Background: this housing turns a water monitor about a fixed post and carries the pan drive. Heights are from the mounting face, x and y from the pan axis, front at −y.

- Race ring 99 mm across, from 69.5 to 87.5 mm, hung on eight M5 × 30 screws on a 90 mm circle; lift 5.2 kN, or a tilt of 312 N m when someone pulls at the nozzle.
- Fixed post 74 mm across, up to 103.5 mm: one 3 mm pressure ring and one 2 mm grease ring. Fixed disc 106 mm across, from 27 to 34 mm: one dirt ring.
- Worm along x at y −59.7, height 57; bearings 24 × 28 and 21 × 18 mm, held by a cap M26 × 1.5 screwed in from the motor's side.
- Gearmotor face at x −88: 70 mm square, M5 holes 58 mm apart, shaft 10 mm off centre. Encoder adapter at x 60, pilot 20 mm.
- A cast aluminium riser, 80 mm across with one flat, joins permanently at height 104.
- Access for balls, grease, stop screw and two switches.
- Sensor box at the back, 45° from x, on two M4 screws 16 mm apart at height 43.5; conduit clip straight behind, on one M4 screw at height 66.
- Outdoors; 400 a year.

A round drum, a tangential worm tube and a motor pad in one piece call for a casting. At 400 a year that is sand-cast A356, parted at the worm's height of 57 mm with 1.5° draft both ways.

The main bore steps from 106.5 to 99 to 74.5 mm going up, so disc room, ring seat and seal bore are all cut from below. The wall beside the disc room is 6.2 mm at the parting. The ring hangs from the roof, where lift puts 5.2 / 8 = 0.65 kN on each M5 screw, and tilt up to 2 × 312 / (8 × 0.045) = 1,730 N, in 12 mm of thread.

The riser sits in a 4 mm deep socket with a matching flat and is welded round the collar. Heat moves the bores, so ring seat, seal bore, worm bore and all holes are finished after welding.

Two ribs, 30 mm wide, give flat ground for the ports: one for nipple, stop and switches, the other for both ball plugs. A weep hole between the two upper seals lets a leak out before it reaches the gears.

The model, in CadQuery:

```python
"""Pan housing."""

import math
import cadquery as cq

DRAFT = 1.5  # of all sand castings
LEAN = math.tan(math.radians(DRAFT))
ROOT = 2.2  # radius where cast bodies meet
EDGE_BREAK, EDGE_RUN_OUT = 0.4, 0.5  # chamfer round the housings' cut faces, and how far it runs on into a blend beside them
RING_WALL = 11.5  # of the race ring
DIRT_CORD = 2
SEAL_CORD = 3
SQUEEZE, STILL_SQUEEZE = 0.11, 0.2  # of rings that slide, which are fitted with silicone grease, and of those that don't
GROOVE_WIDE = 1.35  # groove width in cords
GREASE_RING, WEEP, PRESSURE_RING, SEAL_LAND = 3, 7, 11.7, 16  # from the gear room: middles of the three grooves, end of the land
WEEP_D, WEEP_W, WEEP_DEEP = 2.5, 2.8, 1.5  # hole and groove
SEAL_GAP = 0.25  # a side, between that land and its housing; the races' play takes up 0.13 of it at most
PLUG_D, STOP_D, SENSOR_D, NIPPLE_D = 8, 8, 5, 6
PAN_CENTRES = 59.7
CASE_R = 16  # half the thickness of the worm case
CASE_END = 60
PAN_CASE_BACK = -8
PAD_X, PAD_T = -88, 6  # motor pad: its face and thickness
PAD_W, PAD_CORNER = 72, 3  # its width at the parting, and the radius of its corners
WORM_BORE, BORE_PLAY = 24, 0.02  # at the top of H7, so that the bearings slide in
FAR_BEARING = (12, 21, 18)
FAR_SHOULDER = 21
BORE_END = FAR_SHOULDER + FAR_BEARING[2]
FAR_SEAL = (FAR_BEARING[0], 20, 4)
FAR_SEAL_X = BORE_END + 2.5
WEB_BORE = 17
CAP_THREAD = 26
CAP_PITCH = 1.5
CAP_TAPPED, CAP_DRILLED = -74, -71.5
PAD_RING = 36  # an O-ring seals the gearhead on its pad
GEARHEAD = 70
GEARHEAD_OFFSET = 10
GEARHEAD_HOLES = 58  # square, on the 82 mm circle
PILOT_D, PILOT_L = 30, 3
ADAPTER_PILOT = FAR_SEAL[1]
ADAPTER_SCREW = 5
ADAPTER_SCREW_X = 54.5
ADAPTER_DRAIN_X = 47
SKIRT_Z = 26
PAN_RACE = 76
PAN_SEAL = 74
PAN_RING, PAN_RING_START, PAN_RING_END, PAN_ROWS = PAN_RACE + 2 * RING_WALL, 69.5, 87.5, (74, 83)  # race ring, screwed to the housing's roof
RING_SCREWS, RING_SCREW_R, RING_SCREW_L = 8, 45, 30  # M5
SPIGOT_TOP = PAN_RING_END + SEAL_LAND
WORM_Z = 57
PAN_CASE_R, PAN_NECK_R, PAN_COLLAR_R = 59.5, 57, 49.5
PAN_SHOULDER_Z, PAN_COLLAR_Z, PAN_TOP = 89, 100, 108
PAN_RIB_R, PAN_RIB_W, PAN_RIB_Z = 64, 30, 30
BACK_RIB, FILL_RIB, FILL_APART = 90, 45, 7  # angles of the rib for nipple, stop and switches, of that for plugs and weep hole, and of each plug from it
PAN_STOP_Z = 38.5
PAN_SENSOR_Z = 45
PAN_SENSOR_SIDE = 5.5
STOP_DISC = 106
PAN_ROOM = STOP_DISC + 2 * SEAL_GAP
PAN_DIRT_Z = 29.7
RISER_FOOT = SPIGOT_TOP + 0.5
RISER_PILOT, RISER_FLAT, RISER_PLAY = 80, 38.5, 0.1  # the flat clocks the riser for welding; all fits are cut after the weld
BOX_Z = 43.5
BOX_SCREWS = (-8, 8)
CLIP_Z = 66
CLIP_T = 2
FOOT_T, HARNESS_SCREW_L = 2 * CLIP_T, 10  # under the M4 screws of box and clip


def turned(points, plane="XZ"):
    """A half section turned about the plane's y axis. A third number is the radius of the arc that leads to the point."""
    section = cq.Workplane(plane).moveTo(*points[0])
    for point in points[1:]:
        if len(point) == 3:
            section = section.radiusArc(point[:2], point[2])
        else:
            section = section.lineTo(*point)
    return section.close().revolve(360, (0, 0, 0), (0, 1, 0))


def groove(r, root, wide, z):
    return [(r, z - wide / 2), (root, z - wide / 2), (root, z + wide / 2), (r, z + wide / 2)]


def ring_groove(r, across, cord, z, squeeze=SQUEEZE):
    """In a shaft or bore of radius r; across: the diameter of the face that the ring presses on."""
    return groove(r, across / 2 + math.copysign((1 - squeeze) * cord, r - across / 2), 2 * round(GROOVE_WIDE * cord / 2, 1), z)


def face_groove(bore, cord):
    """Inner radius, width and depth. The ring is stretched onto the inner wall, and stays there."""
    return (bore + 1) / 2, round(GROOVE_WIDE * cord + 0.01, 1), (1 - STILL_SQUEEZE) * cord


PAD_GROOVE = face_groove(PAD_RING, DIRT_CORD)


def seal_bore(land, start):
    r = land / 2 + SEAL_GAP
    return [(r + 0.4, start), (r, start + 0.4), *ring_groove(r, land, DIRT_CORD, start + GREASE_RING), *groove(r, r + WEEP_DEEP, WEEP_W, start + WEEP),
            *ring_groove(r, land, SEAL_CORD, start + PRESSURE_RING)]


def pan_bore():
    room, ring, seal = PAN_ROOM / 2, PAN_RING / 2, PAN_SEAL / 2 + SEAL_GAP
    return [(room + 0.5, SKIRT_Z), (room, SKIRT_Z + 0.5), *ring_groove(room, STOP_DISC, DIRT_CORD, PAN_DIRT_Z), (room, PAN_RING_START - room + ring), (ring, PAN_RING_START), (ring, PAN_RING_END),
            *seal_bore(PAN_SEAL, PAN_RING_END), (seal, RISER_FOOT - 0.4), (seal + 0.4, RISER_FOOT)]


def on_axis(points):
    """An outline closed along the axis."""
    return [(0, points[0][1]), *points, (0, points[-1][1])]


def radial(angle, r, z, side=0):
    """A plane that looks outward at that angle, r from the axis."""
    c, s = math.cos(math.radians(angle)), math.sin(math.radians(angle))
    return cq.Plane((r * c - side * s, r * s + side * c, z), (0, 0, 1), (c, s, 0))


def tapped_holes(mouths, d, drill, threaded, deep):
    """The workplane lies in the blind holes' mouths and looks out of them."""
    return mouths.circle(d / 2).extrude(-threaded).union(mouths.circle(drill / 2).extrude(-deep))


PAN_FILLS = [(FILL_RIB + side * FILL_APART, z) for side, z in zip((-1, 1), PAN_ROWS)]
PAN_NIPPLE_Z = sum(PAN_ROWS) / 2


def drafted(outline, parting, down, up):
    """A body drafted both ways from its outline at the parting."""
    base = cq.Workplane("XY", origin=(0, 0, parting)).placeSketch(outline)
    return base.extrude(up, taper=DRAFT).union(base.extrude(-down, taper=DRAFT))


def worm_case(centres, z, back, drum):
    """The slab round a worm, with its motor pad. back: the slab's face on the wheel's side; drum: the radii that it blends into, below and above."""
    front, inner, blend = -centres - CASE_R, PAD_X + PAD_T - 2, 4
    section = cq.Workplane("YZ", origin=(0, 40 - centres, z)).slot2D(80 + 2 * CASE_R, 2 * CASE_R).extrude(-2 * PAD_X, both=True)
    for side, r in zip((-1, 1), drum):
        face = z + side * (CASE_R - 0.3)
        section = section.union(turned([(r - 3, z), (r + blend, z), (r + blend, face), (r, face + side * blend, side * (blend + 0.5)), (r - 3, face + side * blend)]))

    outline = [(inner, front - 5), (CASE_END + 2, front - 5), (CASE_END + 2, back), (-50, back), (inner, CASE_R + 12 - centres)]
    height = CASE_R + blend + 1
    case = drafted(cq.Sketch().polygon([*outline, outline[0]]), z, height, height).intersect(section)

    pad_y, pad_long = GEARHEAD_OFFSET - centres, PAD_T + 3.5
    pad = drafted(cq.Sketch().push([(PAD_X + PAD_T + 0.6 - pad_long / 2, pad_y)]).rect(pad_long, PAD_W), z, GEARHEAD / 2, GEARHEAD / 2)
    pad = pad.faces("<Z or >Z").edges("|X").fillet(PAD_CORNER)

    # the root runs round the slab on the pad's back
    root = cq.selectors.BoxSelector(
        (PAD_X + PAD_T - 1, pad_y - PAD_W / 2 + 1, z - GEARHEAD / 2 + 1),
        (PAD_X + PAD_T + 1, pad_y + PAD_W / 2 - 1, z + GEARHEAD / 2 - 1),
        boundingbox=True,
    )
    case = case.union(pad).edges(root).fillet(ROOT)
    faced = cq.Workplane("XY").box(CASE_END - PAD_X, 300, 300, centered=(False, True, True)).translate((PAD_X, 0, 0))
    return case.intersect(faced)


def pad_outline(centres, z):
    """The motor pad as it is faced; its sides are drafted from the parting."""
    wide, narrow, half = PAD_W / 2, PAD_W / 2 - GEARHEAD / 2 * LEAN, GEARHEAD / 2
    corners = [(wide, 0), (narrow, half), (-narrow, half), (-wide, 0), (-narrow, -half), (narrow, -half)]
    pad = cq.Face.makeFromWires(cq.Wire.makePolygon([cq.Vector(PAD_X, GEARHEAD_OFFSET - centres + y, z + up) for y, up in corners], close=True))
    return pad.fillet2D(PAD_CORNER, [v for v in pad.Vertices() if abs(v.Z - z) > 1]).outerWire()


def case_end_outline(centres, z, back):
    """The worm case's end at the encoder, as it is faced."""
    wide, narrow = centres + back, centres + back - CASE_R * LEAN
    return (
        cq.Workplane("YZ", origin=(CASE_END, -centres, z))
        .moveTo(0, -CASE_R)
        .lineTo(narrow, -CASE_R)
        .lineTo(wide, 0)
        .lineTo(narrow, CASE_R)
        .lineTo(0, CASE_R)
        .threePointArc((-CASE_R, 0), (0, -CASE_R))
        .close()
        .val()
    )


def edge_chamfer(outline, inward):
    """What breaks the edges round a faced end: a 90 degree vee along its outline."""
    wide = EDGE_BREAK + 2 * EDGE_RUN_OUT
    deep = wide - 0.2

    def level(grow, depth):
        return outline.offset2D(grow, "intersection")[0].translate(cq.Vector(inward * depth, 0, 0))

    outer = cq.Solid.makeLoft([level(wide, 0), level(wide - deep, deep)], True)
    inner = cq.Solid.makeLoft([level(-EDGE_BREAK, 0), level(deep - EDGE_BREAK, deep)], True)
    return cq.Workplane(obj=outer).cut(cq.Workplane(obj=inner))


def worm_bore():
    """From the pad: the gearhead's pilot, the cap's thread, both bearing seats, the web, and the seat of seal and adapter."""
    pilot, near, far = ((d + BORE_PLAY) / 2 for d in (PILOT_D, WORM_BORE, FAR_BEARING[1]))
    thread, drill, web, seal, floor = CAP_THREAD / 2, (CAP_THREAD - CAP_PITCH) / 2, WEB_BORE / 2, ADAPTER_PILOT / 2, PAD_X + PILOT_L + 0.3
    return [(pilot + 0.5, PAD_X), (pilot, PAD_X + 0.5), (pilot, floor), (thread, floor), (thread, CAP_TAPPED), (drill, CAP_TAPPED), (drill, CAP_DRILLED), (near, CAP_DRILLED),
            (near, FAR_SHOULDER - 0.5), (near - 0.25, FAR_SHOULDER - 0.5), (far, FAR_SHOULDER - 0.05), (far, BORE_END), (web, BORE_END), (web, FAR_SEAL_X), (seal, FAR_SEAL_X), (seal, CASE_END - 0.3), (seal + 0.3, CASE_END)]


def worm_room(centres, z):
    """What is cut along a worm: its bore, the pad's ring groove and holes, and from below the adapter's set screw and drain."""
    inner, wide, deep = PAD_GROOVE
    room = turned(on_axis(worm_bore()), cq.Plane((0, -centres, z), (0, 0, 1), (0, 1, 0)))
    room = room.union(cq.Workplane("YZ", origin=(PAD_X, -centres, z)).circle(inner + wide).circle(inner).extrude(deep))
    room = room.union(
        cq.Workplane("YZ", origin=(PAD_X, GEARHEAD_OFFSET - centres, z)).rarray(GEARHEAD_HOLES, GEARHEAD_HOLES, 2, 2).circle(2.75).extrude(PAD_T + 1)
    )
    for x, d in ((ADAPTER_SCREW_X, ADAPTER_SCREW), (ADAPTER_DRAIN_X, WEEP_D)):
        room = room.union(cq.Workplane("XY", origin=(x, -centres, z)).circle(d / 2).extrude(-CASE_R - 1))
    return room


def rib(angle, r, width, parting, down, up):
    """A rib with round edges on a housing, drafted both ways from the parting."""
    outline = cq.Sketch().push([(r - 10, 0)]).rect(20, width).reset().vertices().fillet(4)
    pad = drafted(outline, parting, down, up).faces("<Z or >Z").edges().fillet(2.5)
    return pad.rotate((0, 0, 0), (0, 0, 1), angle)


def rib_face(r, parting, z):
    return r - abs(z - parting) * LEAN


def pan_ports():
    """Nipple, stop screw, switches, both ball plugs and the weep hole: (angle, height, to the side, diameter, outer face, inner end)."""
    rows = [(BACK_RIB, PAN_NIPPLE_Z, 0, NIPPLE_D, PAN_RING), (BACK_RIB, PAN_STOP_Z, 0, STOP_D, PAN_ROOM), *[(BACK_RIB, PAN_SENSOR_Z, s * PAN_SENSOR_SIDE, SENSOR_D, PAN_ROOM) for s in (-1, 1)],
            *[(*fill, 0, PLUG_D, PAN_RING) for fill in PAN_FILLS], (FILL_RIB, PAN_RING_END + WEEP, 0, WEEP_D, PAN_SEAL + WEEP_DEEP)]
    return [(a, z, side, d, rib_face(PAN_RIB_R, WORM_Z, z), bore / 2 - 0.5) for a, z, side, d, bore in rows]


def on_pan_rib(angle, z):
    """A place on a rib's drafted face."""
    return radial(angle, rib_face(PAN_RIB_R, WORM_Z, z), z).rotated((0, math.copysign(DRAFT, z - WORM_Z), 0))


GUIDE, CLIP = on_pan_rib(FILL_RIB, BOX_Z), on_pan_rib(BACK_RIB, CLIP_Z)
HARNESS_TAPPED = (4, 3.3, HARNESS_SCREW_L - FOOT_T + 1.2, HARNESS_SCREW_L - FOOT_T + 2.4)  # thread, drill and their depths
RING_HOLES = cq.Plane((0, 0, PAN_RING_END), (1, 0, 0), (0, 0, -1))
RING_TAPPED = (5, 4.2, RING_SCREW_L - PAN_RING_END + PAN_RING_START + 1.3, RING_SCREW_L - PAN_RING_END + PAN_RING_START + 2.6)


def riser_pilot(z, height, play=0):
    r, flat = RISER_PILOT / 2 + play, RISER_FLAT + play
    x = math.sqrt(r**2 - flat**2)
    return cq.Workplane("XY", origin=(0, 0, z)).moveTo(-x, flat).threePointArc((0, -r), (x, flat)).close().extrude(height).edges("|Z").fillet(8)


def pan_casting():
    casting = turned(on_axis([(PAN_CASE_R - (WORM_Z - SKIRT_Z) * LEAN, SKIRT_Z), (PAN_CASE_R, WORM_Z), (PAN_CASE_R - (CASE_R - 1) * LEAN, WORM_Z + CASE_R - 1), (PAN_NECK_R, WORM_Z + CASE_R + 4, 7),
                              (PAN_NECK_R - 0.3, PAN_SHOULDER_Z - 1), (PAN_NECK_R - 1.2, PAN_SHOULDER_Z + 2, -6), (PAN_COLLAR_R + 0.9, PAN_COLLAR_Z - 1), (PAN_COLLAR_R, PAN_COLLAR_Z + 2, 6),
                              (PAN_COLLAR_R - 0.1, PAN_TOP - 3), (PAN_COLLAR_R - 2, PAN_TOP, -4)]))
    casting = casting.union(worm_case(PAN_CENTRES, WORM_Z, PAN_CASE_BACK, (PAN_CASE_R - 0.9, PAN_NECK_R - 0.2)))
    for angle, top in ((BACK_RIB, PAN_SHOULDER_Z - 2), (FILL_RIB, PAN_COLLAR_Z)):
        casting = casting.union(rib(angle, PAN_RIB_R, PAN_RIB_W, WORM_Z, WORM_Z - PAN_RIB_Z, top - WORM_Z))
    return casting


housing = pan_casting()
housing = housing.faces(cq.selectors.NearestToPointSelector((0, 0, SKIRT_Z))).edges().chamfer(EDGE_BREAK)
housing = housing.cut(edge_chamfer(pad_outline(PAN_CENTRES, WORM_Z), 1))
housing = housing.cut(edge_chamfer(case_end_outline(PAN_CENTRES, WORM_Z, PAN_CASE_BACK), -1))
housing = housing.cut(turned(on_axis(pan_bore())))
housing = housing.cut(riser_pilot(RISER_FOOT, PAN_TOP - RISER_FOOT, RISER_PLAY))
housing = housing.newObject(housing.faces(">Z").val().innerWires()[0].Edges()).chamfer(0.5)
housing = housing.cut(worm_room(PAN_CENTRES, WORM_Z))
for angle, z, side, d, face, end in pan_ports():
    housing = housing.cut(cq.Workplane(radial(angle, end, z, side)).circle(d / 2).extrude(face + 1 - end))
housing = housing.cut(tapped_holes(cq.Workplane(RING_HOLES).polarArray(RING_SCREW_R, FILL_RIB + 180 / RING_SCREWS, 360, RING_SCREWS), *RING_TAPPED))
housing = housing.cut(tapped_holes(cq.Workplane(GUIDE).pushPoints([(0, y) for y in BOX_SCREWS]), *HARNESS_TAPPED))
housing = housing.cut(tapped_holes(cq.Workplane(CLIP), *HARNESS_TAPPED))

result = housing
```
